- The soft sweeping surface of a robot vacuum's main roller, fixed for life to a plain ABS core.
- Core: 20 mm across, from 0 to 148.2 mm, measured from its bearing end.
- The axis runs 18 mm above the floor, in a tunnel of 19 mm radius. The surface should just touch a hard floor.
- At the drive end, a fixed boss 16.2 mm across reaches in to 150.1 mm, and a wall stands at 155.3 mm. Hair must be kept out of the gap between boss and core.
- Dirt should be gathered toward the middle, without thumping.
- 1,200 rpm, peak torque 0.17 N m; grit, hair and damp.
- 150,000 a year.

The surface must bend over grit, seal lightly on the floor and never come off. A thermoplastic elastomer moulded directly over the core bonds to it, without glue or clips.

A 1.5 mm sleeve carries eight vanes. Each is 2.2 mm thick near its root and 1.2 mm at the tip, so the bend spreads over its height and doesn't gather at the root. The tips run at 18 mm radius: they just meet the floor and clear the tunnel by 1 mm.

Each vane is a soft chevron, twisted by 58° from the middle to either end, and this gathers the dirt inward. The vanes are 45° apart, so the next one lands before the last has left, and the brush runs without thumping.

The sleeve is 153.2 mm long. Its last 5 mm run past the core and hood the fixed boss by about 3 mm, which makes the path for hair longer.

CAD program (CadQuery, mm):

```python
"""Brush vanes. The roller's axis is x, and the core's bearing end lies at x = -78.8."""

import math
import cadquery as cq

BRUSH_D = 36
BRUSH_X = (-78.8, 74.4)
BRUSH_Z = BRUSH_D / 2
VANES = 8
VANE_TWIST = 58
VANE_FLAT = 15
CORE_D = 20

(x0, x1), middle = BRUSH_X, sum(BRUSH_X) / 2
reach = middle - x0 - VANE_FLAT
twist = lambda x: VANE_TWIST * (math.hypot(max(abs(x - middle) - VANE_FLAT / 2, 0), 10) - 10) / (math.hypot(reach + VANE_FLAT / 2, 10) - 10)
blade = (
    cq.Workplane("YZ")
    .polyline([(-1.1, -CORE_D / 2 - 0.6), (-0.6, -BRUSH_Z + 0.02), (0.6, -BRUSH_Z + 0.02), (1.1, -CORE_D / 2 - 0.6)])
    .close()
    .val()
)
stations = [x0 + (x1 - x0) * k / 16 for k in range(17)]
vane = cq.Solid.makeLoft(
    [blade.moved(cq.Location(cq.Vector(x, 0, 0), cq.Vector(1, 0, 0), twist(x) - 25)) for x in stations]
)

vanes = (
    cq.Workplane("YZ", origin=(x0, 0, 0))
    .circle((CORE_D + 3) / 2)
    .circle(CORE_D / 2)
    .extrude(x1 - x0)
)
for k in range(VANES):
    vanes = vanes.union(cq.Workplane(obj=vane).rotate((0, 0, 0), (1, 0, 0), 360 / VANES * k))

result = vanes
```
